The right wing tip of a drone has a green position light in its leading edge, and you are designing the cover over it. It has to continue the tip's curved outside without a step, keep rain out and let the light through forward and outward.

The tip's seat for the cover is a cylinder of 62 mm radius about a vertical axis. From that axis, the light sits on the cylinder 52.6 inboard and 32.9 aft, with its middle 430 above the ground, and shines straight at the axis. It is 10 mm across and stands 7 mm out of the seat. The left tip has the same light under a red cover, so the cover has to give the colour. The light gives 2 W, and parked in 40 °C air its surroundings reach about 80 °C.

The only load is the airstream, at 28 m/s in cruise and up to 40 m/s. We need 50 a year.

Heat picks the material: at 80 °C a common clear resin would soften, so I use a clear grade, tinted green, that stands 100 °C. Printing it needs no mould, which suits 50 a year of a shape with double curvature.

The part is a solid piece of the tip's own form, cut off at the back by a cylinder of 61.85 mm radius. That leaves a 0.15 mm glue line against the seat.

A pocket 11 mm across, which ends 8 mm from the seat, takes the light, with 0.5 mm round it and 1 mm over its top. A line 0.8 mm wide runs in the outer surface, 4.5 mm inside the seat's cylinder. It is 0.4 mm deep above and below, and deepens to 1.3 mm, measured fore and aft, at the leading edge.

The model, in CadQuery:

```python
"""Green lens.

X runs outward to the right, y forward, z up. The origin is on the ground under the drone's nose, in its middle plane;
the seat's axis stands at x = 970, y = -491. A station s is a distance aft of the nose, so y = -s.
"""

import math
import cadquery as cq

EDGE, TAIL_EDGE = 2.8, 1.2  # thickness of the trailing edge: where the tip lies level, and where it stands upright
CAMBER = 0.2  # of the thickness
# the wing tip's sections: x, z, roll, leading station, trailing station, thickness
WINGLET = [(905, 424, 0, 472, 722, 28), (922, 426, 6, 488, 729, 26), (938, 429, 15, 510, 737, 23), (952, 434, 30, 541, 745, 20), (963, 443, 50, 577, 752, 17), (970, 456, 68, 603, 758, 15), (975, 478, 78, 625, 768, 13), (980, 510, 82, 655, 787, 12), (984, 540, 83, 688, 810, 10), (987, 562, 84, 724, 828, 8), (989, 575, 85, 768, 839, 5), (989.5, 582, 85, 824, 845, 2)]
GLUE = 0.15
LENS, LENS_LINE = (970, 491, 62), (4.5, 0.8, 0.4)  # the wing tip's lens is cut by this circle: x, s, radius; the line inside its rim: distance, width, depth


def curve(rows, column=1):
    """A batten through one column of a table, over its first column: a natural cubic spline."""
    xs, ys = zip(*sorted((r[0], r[column]) for r in rows))
    steps = [b - a for a, b in zip(xs, xs[1:])]
    rates = [(b - a) / h for a, b, h in zip(ys, ys[1:], steps)]
    bends = [0.0] * len(xs)
    for _ in range(30):
        for k in range(1, len(steps)):
            bends[k] = (6 * (rates[k] - rates[k - 1]) - steps[k - 1] * bends[k - 1] - steps[k] * bends[k + 1]) / (2 * (steps[k - 1] + steps[k]))

    def value(x):
        k = min(max(sum(a <= x for a in xs) - 1, 0), len(steps) - 1)
        t = (x - xs[k]) / steps[k]
        return (1 - t) * ys[k] + t * ys[k + 1] + (((1 - t) ** 3 - (1 - t)) * bends[k] + (t**3 - t) * bends[k + 1]) * steps[k] ** 2 / 6

    return value


def spread(a, b, count):
    return [a + (b - a) * k / (count - 1) for k in range(count)]


def sin(degrees):
    return math.sin(math.radians(degrees))


def cos(degrees):
    return math.cos(math.radians(degrees))


def naca(f):
    """Half thickness of a four-digit aerofoil of thickness 1, at the fraction f of its chord."""
    return 5 * (0.2969 * math.sqrt(f) - 0.126 * f - 0.3516 * f**2 + 0.2843 * f**3 - 0.1036 * f**4)


def chordwise(t):
    """Fraction of the chord, for t from 0 at the nose to 1 or -1 at the trailing edge: close steps at both ends."""
    return (1 - cos(168 * t)) / (1 - cos(168))


def closed(points):
    """A section: one spline round the nose, shut by the trailing edge."""
    return cq.Wire.assembleEdges([cq.Edge.makeSpline(points, parameters=list(range(len(points)))), cq.Edge.makeLine(points[-1], points[0])])


def foil(origin, roll, front, back, thick, camber, edge, depth):
    """An aerofoil between two stations, rolled about the flight direction; depth gives the room inside it."""
    up, chord, points = cq.Vector(-sin(roll), 0, cos(roll)), back - front, []
    first, last = (3.2 * depth / chord, 1 - 0.8 * depth / thick) if depth else (0, 1)
    for t in spread(-1, 1, 33):
        g = chordwise(t)
        f = first + (last - first) * g
        high = math.copysign((thick - 2 * depth) * naca(g) + edge / 2 * g, t) + thick * camber * 4 * f * (1 - f)
        points.append(origin + cq.Vector(0, -front - chord * f, 0) + up * high)
    return closed(points)


def faired(rows, count, first=0, last=-1):
    """Rows at even steps through a table, between two of its rows."""
    run = [0]
    for a, b in zip(rows, rows[1:]):
        run.append(run[-1] + math.dist(a, b))
    columns = [curve(list(zip(run, column))) for column in zip(*rows)]
    return [[c(u) for c in columns] for u in spread(run[first], run[last], count)]


def winglet_solid(depth=0):
    sections = [
        foil(cq.Vector(x, 0, z), roll, front, back, thick, CAMBER * max(1 - roll / 90, 0), EDGE + (TAIL_EDGE - EDGE) * roll / 90, depth)
        for x, z, roll, front, back, thick in faired(WINGLET, 22, last=8 if depth else -1)
    ]
    return cq.Workplane(obj=cq.Solid.makeLoft(sections))


LAMP = cq.Plane(
    origin=(LENS[0] - LENS[2] * cos(32), -LENS[1] - LENS[2] * sin(32), 430),
    xDir=(0, 0, 1),
    normal=(cos(32), sin(32), 0),
)


def make_green_lens():
    inside, wide, deep = LENS_LINE
    base = cq.Workplane("XY", origin=(LENS[0], -LENS[1], 380))
    line = (
        base.circle(LENS[2] - inside + wide / 2)
        .circle(LENS[2] - inside - wide / 2)
        .extrude(90)
        .cut(winglet_solid(deep))
    )
    lamp = cq.Workplane(LAMP).workplane(offset=-2).circle(11 / 2).extrude(10)
    return (
        winglet_solid()
        .intersect(base.circle(LENS[2] - GLUE).extrude(90))
        .cut(lamp)
        .cut(line)
    )


result = make_green_lens()
```
